- Closes a small vacuum switch; a lamp on the board must be seen through it.
- Datum: X from the switch's pivot, Z from the case's rim.
- Case: X -26.5 to 5.8, 10.2 wide. Its front wall, 1.2 thick, rises to Z 2.8. Its rear wall is missing above Z -3.2. The lid is glued to the rim.
- Plug: axis at Z -3.2, neck 6.2 through the rear wall, then a 7.8 collar from X -26.5 to -30.
- Board: top at Z -2.35, 7.4 wide, X -23.8 to 4.3. It must be held down near its side edges at X -23.2, -3.9 and 3.4.
- Button at X -6.2: 3 diameter up to Z 2.8, with a 4.4 rim whose top rests at Z 1.3. It needs 0.3 of free play above.
- IP40, dusty halls up to 50 °C.
- 5,000 a year.

Clear polycarbonate shows the lamp anywhere along the board, so no separate window is needed. I mould it with the parting at the rim; round the flap and its half collar, which is widest at the plug's axis, the parting steps down to Z -3.2.

Upright walls would drag in the mould, and a flap that narrowed downward like the case would catch the upper mould half by up to 0.03 mm beside the collar. So the outer walls and the hollow narrow upward by 0.6° a side from the rim, and the flap runs on below in line with them, outside and inside; its foot stands 0.03 mm outside the rim's outline. The collar's end leans forward by 0.6° from the plug's axis up. Inside the collar the lower mould half forms the rear face, so there it leans the other way.

The roof's top is level with the front wall at Z 2.8, and 1.2 mm of thickness puts its underside at Z 1.6. That is just the 0.3 mm of play that the button wants. The button's hole is 3.2 mm wide, so dust meets a gap of 0.1 mm all round, and a dish 0.4 mm deep guides the finger.

Six tapered posts reach 3.95 mm down from the roof to hold the board at its edges. Standing free, they would leave slits 1.6 mm deep, 0.03 mm wide at the roof and 0.06 mm at the rim, beside the lid's side walls, and no mould can have steel that thin. So each post runs right into the side wall, all the way from the roof down to the rim; below the rim it is narrower, clear of the case.

At the rear a flap fills the missing wall down to the plug's axis, with a half-round cut for the neck. Behind it a half collar, 2.2 mm long, covers the joint round the plug. The front end stops 0.05 mm short of the case's front wall at the rim, and 0.08 mm at the top.

The model, in build123d:

```python
"""Switch lid. X runs from the switch's pivot, as in the brief; the case's rim, the brief's Z 0, is at Z 18.5 here."""

from functools import cache
from build123d import *

DRAFT = 0.6  # degrees, on the walls and the posts
PLAY = 0.1
SWITCH_W, SWITCH_REAR, SWITCH_FRONT, SWITCH_WALL = 10.2, -26.5, 5.8, 1.2
CASE_TOP_Z, LID_TOP_Z = 18.5, 21.3
PLUG_Z = 15.3
PLUG_COLLAR_D = 7.8
COWL_D, COWL_L = 10.1, 2.2  # the lid's half collar over the plug
PLUG_NOTCH_D = 6.35
BUTTON_X, BUTTON_D, DISH_D, DISH_DEPTH = -6.2, 3, 6, 0.4
BOARD_T = 0.8
BOARD_Z = PLUG_Z + 0.05
BOARD_POST_XS, BOARD_POST_L, BOARD_POST_Y = (-23.2, -3.9, 3.4), 1.2, 3
UP = (Align.CENTER, Align.CENTER, Align.MIN)


def outline(points):
    with BuildSketch() as sketch:
        with BuildLine():
            Polyline(*points, close=True)
        make_face()
    return sketch.sketch


def turned(points, at=Plane.XY):
    """A body of revolution about the plane's Z from (radius, height) corners."""
    with BuildPart() as body:
        with BuildSketch(Plane.XZ):
            add(outline(points))
        revolve(axis=Axis.Z)
    return body.part.moved(at.location)


def hole(corners, at):
    return turned([(0, corners[0][1]), *corners, (0, corners[-1][1])], at)


def leaning(x, z, lean=DRAFT):
    """The plane across X that passes x at height z and leans forward, going up, by so many degrees."""
    return Plane(Pos(x, 0, z) * Rot(0, 90 + lean, 0))


def switch_plan(inset=0.0, radius=0.6):
    """The case's outline at its rim, seen from above with Z down."""
    with BuildSketch(Plane(origin=(0, 0, CASE_TOP_Z), x_dir=(1, 0, 0), z_dir=(0, 0, -1))) as sketch:
        with Locations(((SWITCH_REAR + SWITCH_FRONT) / 2, 0)):
            RectangleRounded(SWITCH_FRONT - SWITCH_REAR - 2 * inset, SWITCH_W - 2 * inset, radius)
    return sketch.sketch


def board_posts(z, height):
    """Tapered posts along both side walls, from z. Above the case's rim they run into the lid's walls."""
    with BuildPart() as posts:
        with BuildSketch(Plane(origin=(0, 0, z), x_dir=(1, 0, 0), z_dir=(0, 0, height))):
            with Locations(*[(x, side * (BOARD_POST_Y + 0.48)) for x in BOARD_POST_XS for side in (-1, 1)]):
                Rectangle(BOARD_POST_L, 1.55)
        extrude(amount=abs(height), taper=DRAFT)
        with BuildSketch(Plane.XY.offset(PLUG_Z)):  # below the rim they stand clear of the case
            with Locations(*[((SWITCH_REAR + SWITCH_FRONT) / 2, side * (BOARD_POST_Y + 1.305)) for side in (-1, 1)]):
                Rectangle(SWITCH_FRONT - SWITCH_REAR, 1)
        extrude(amount=CASE_TOP_Z - PLUG_Z, taper=DRAFT, mode=Mode.SUBTRACT)
    return posts.part


@cache
def make_switch_lid():
    roof = LID_TOP_Z - SWITCH_WALL
    with BuildPart() as lid:
        extrude(switch_plan(), amount=CASE_TOP_Z - LID_TOP_Z, taper=DRAFT)
        fillet(lid.faces().sort_by(Axis.Z)[-1].edges(), 0.3)
        split(bisect_by=leaning(SWITCH_FRONT - SWITCH_WALL - 0.05, CASE_TOP_Z, -DRAFT), keep=Keep.BOTTOM)
        with BuildSketch(Plane.XY.offset(CASE_TOP_Z)):  # the hollow
            with Locations((SWITCH_REAR + SWITCH_WALL, 0)):
                Rectangle(SWITCH_FRONT - SWITCH_REAR - 3 * SWITCH_WALL, SWITCH_W - 2 * SWITCH_WALL, align=(Align.MIN, Align.CENTER))
        extrude(amount=roof - CASE_TOP_Z, taper=DRAFT, mode=Mode.SUBTRACT)
        with BuildPart() as flap:  # closes the plug's notch, in line with the walls above
            extrude(switch_plan(), amount=CASE_TOP_Z - PLUG_Z, taper=-DRAFT)
            split(bisect_by=leaning(SWITCH_REAR + SWITCH_WALL, CASE_TOP_Z), keep=Keep.BOTTOM)
        with BuildSketch(Plane.YZ.offset(SWITCH_REAR - COWL_L - PLAY)):  # the cowl, a little too long until its end is cut to lean
            with Locations((0, PLUG_Z)):
                Circle(COWL_D / 2)
                Rectangle(COWL_D, COWL_D, align=(Align.CENTER, Align.MAX), mode=Mode.SUBTRACT)
        extrude(amount=COWL_L + PLAY + SWITCH_WALL / 2)
        split(bisect_by=leaning(SWITCH_REAR - COWL_L, PLUG_Z), keep=Keep.TOP)
        with BuildPart(mode=Mode.SUBTRACT) as bore:  # the cowl's inside, formed by the lower mould half
            with Locations((SWITCH_REAR, 0, PLUG_Z)):
                Cylinder((PLUG_COLLAR_D + PLAY) / 2, 3 * COWL_L, rotation=(0, 90, 0))
            split(bisect_by=leaning(SWITCH_REAR, CASE_TOP_Z, -DRAFT), keep=Keep.BOTTOM)
        with Locations((SWITCH_REAR, 0, PLUG_Z)):
            Cylinder(PLUG_NOTCH_D / 2, SWITCH_WALL, rotation=(0, 90, 0), align=UP, mode=Mode.SUBTRACT)
        add(board_posts(roof, BOARD_Z + BOARD_T - roof))
        guide = (BUTTON_D + 2 * PLAY) / 2
        add(hole([(guide, roof), (guide, LID_TOP_Z - DISH_DEPTH), (DISH_D / 2, LID_TOP_Z)], Plane.XY.shift_origin((BUTTON_X, 0, 0))), mode=Mode.SUBTRACT)
    return lid.part


result = make_switch_lid()
```
